This plate joins the largest box of a telescopic way cover to a lathe saddle, 60 a year, among coolant and chips. From a datum at the corner of the box's upright front and its 30 degree slope, the 1.5 mm stainless shell welded to it runs 65 mm down and 358 mm up the slope, then 71 mm up and 116 mm level, with a hooked strip behind that ends 429 mm across; three M10 saddle screws sit 11.5, 154 and 296.5 mm up the slope and 40 mm above it, and need a few millimetres of shift along the slope. It passes on 1,000 N along the travel, 60 mm below the slope, is struck by two 20 mm bumpers centred (69, 0) and (355, 200) mm across and up, and must stay within 65 mm below the slope line from 120 to 380 mm along it, where carriages pass.

The pull is centred 100 mm below the screw row. The plate is 340 mm long there, less three slots: 1,000 × 100 / (271 × 4² / 6) = 138 MPa at 4 mm, and S235 yields at 235 MPa. It is laser cut, and blackened only after welding, because the weld heat would spoil the finish.

The plate stands 60 mm above the slope, which leaves 14.5 mm of steel above the slots. The slots are 11 × 23 mm, so the box can shift 6 mm either way along the slope.

Below the slope the edge lies at 45 mm near the front, just enough to back the whole lower bumper, whose rim reaches 44.5 mm. From 110 to 390 mm it drops to 60 mm and has no legs, so the carriages pass. All corners are rounded to 2 mm for the hands that fit it.

The model, in build123d:

```python
"""Flange."""

from math import cos, radians, sin, tan
from build123d import *

BOXES = 7
STEP = 4
SHEET, SLOPE = 1.5, 30
APRON = 65
DECK = 358
RISER = 71
ROOF = 116
SKIRT, HOOK_SLOPE = 66, 45  # the far skirt ends in a hook, folded in under that of the next box
RETURN = 36  # width of the under-return and of the hook
EDGE_R = 2  # on corners that a hand meets
RISER_Y = DECK * cos(radians(SLOPE))
ROOF_Z = DECK * sin(radians(SLOPE)) + RISER
UPSTAND_Y = RISER_Y + ROOF
SLOT_W = 11  # ISO 273 clearance for M10
BOTTOM_Z, WEB_ABOVE = -65, -45
FLANGE_T, FLANGE_Y, FLANGE_ABOVE, FLANGE_RIM, FLANGE_STEP = 4, -42, 60, 8, (253, 188)
FLANGE_SLOT, FLANGE_SLOT_PITCH, FLANGE_SLOT_AT = 23, 142.5, (154, 40)
TAB_T = 3
LOWER_Y = 103
LOWER_TIP = -74
HEIGHT = (LOWER_Y + TAB_T / 2) * sin(radians(SLOPE)) - LOWER_TIP * cos(radians(SLOPE))
ARCH_ABOVE, LEG_W, LEG_END = -60, 60, 14  # the arch stands 76 over the rails' seat
RAILS_ALONG = (140, 360)
SLIDER_T = 3.5
SHIM_T, PLAY = 0.8, 0.2  # each shim is picked from 0.3 to 1.5 to leave this play, and changed to take up wear
WRAP_STEP = SHEET + SHIM_T + SLIDER_T + PLAY  # the aprons shorten by 2 more from box to box, for these
INNER = range(2, BOXES + 1)


def sloped(along, above):
    return tuple(Vector(along, above).rotate(Axis.Z, SLOPE))[:2]


def at_y(y, above):
    return y, y * tan(radians(SLOPE)) + above / cos(radians(SLOPE))


def corners(k, inset=0):
    """Section of box k, so far inside its outer face: under-return, apron, deck, riser, roof, skirt, hook."""
    near, wrap, hook = STEP * (k - 1) + inset, WRAP_STEP * (k - 1) + inset, radians(HOOK_SLOPE)
    low, far = wrap - APRON, UPSTAND_Y + 2 * SHEET - near
    knee = ROOF_Z - SKIRT + wrap / cos(hook) - near * tan(hook)
    return [(near - inset + RETURN, low), (near, low), at_y(near, -near), at_y(RISER_Y + near, -near), (RISER_Y + near, ROOF_Z - near),
            (far, ROOF_Z - near), (far, knee), (far - RETURN * cos(hook), knee - RETURN * sin(hook))]


def lower_edge(k):
    """Lower edge of a wall, far side first: an arch for the ball screw and, but on the flange, a leg over each rail"""
    (near, far), foot, half = RAILS_ALONG, LEG_END - HEIGHT, LEG_W / 2
    legs = [(far + half, foot), (far - half, foot), (far - half, ARCH_ABOVE), (near + half, ARCH_ABOVE), (near + half, foot), (near - half, foot)]
    edge = legs if k in INNER else [(far + half, ARCH_ABOVE), (near - half, ARCH_ABOVE)]
    return [*corners(k)[6:], *(sloped(*p) for p in edge), sloped(near - half, WEB_ABOVE), at_y(corners(k)[0][0], WEB_ABOVE)]


(step_y, step_z), rim = FLANGE_STEP, RISER_Y - FLANGE_RIM
outline = [(RETURN, BOTTOM_Z), (FLANGE_Y, BOTTOM_Z), at_y(FLANGE_Y, FLANGE_ABOVE), at_y(step_y, FLANGE_ABOVE),
           FLANGE_STEP, (rim, step_z), (rim, ROOF_Z), corners(1)[5], *lower_edge(1)]
with BuildPart() as flange:
    with BuildSketch(Plane.YZ) as blank:
        Polygon(*outline[::-1], align=None)
        fillet(blank.vertices(), EDGE_R)
        with Locations(Pos(*sloped(*FLANGE_SLOT_AT)) * Rot(0, 0, SLOPE)), GridLocations(FLANGE_SLOT_PITCH, 0, 3, 1):
            SlotOverall(FLANGE_SLOT, SLOT_W, mode=Mode.SUBTRACT)
    extrude(amount=-FLANGE_T)

result = flange.part
```
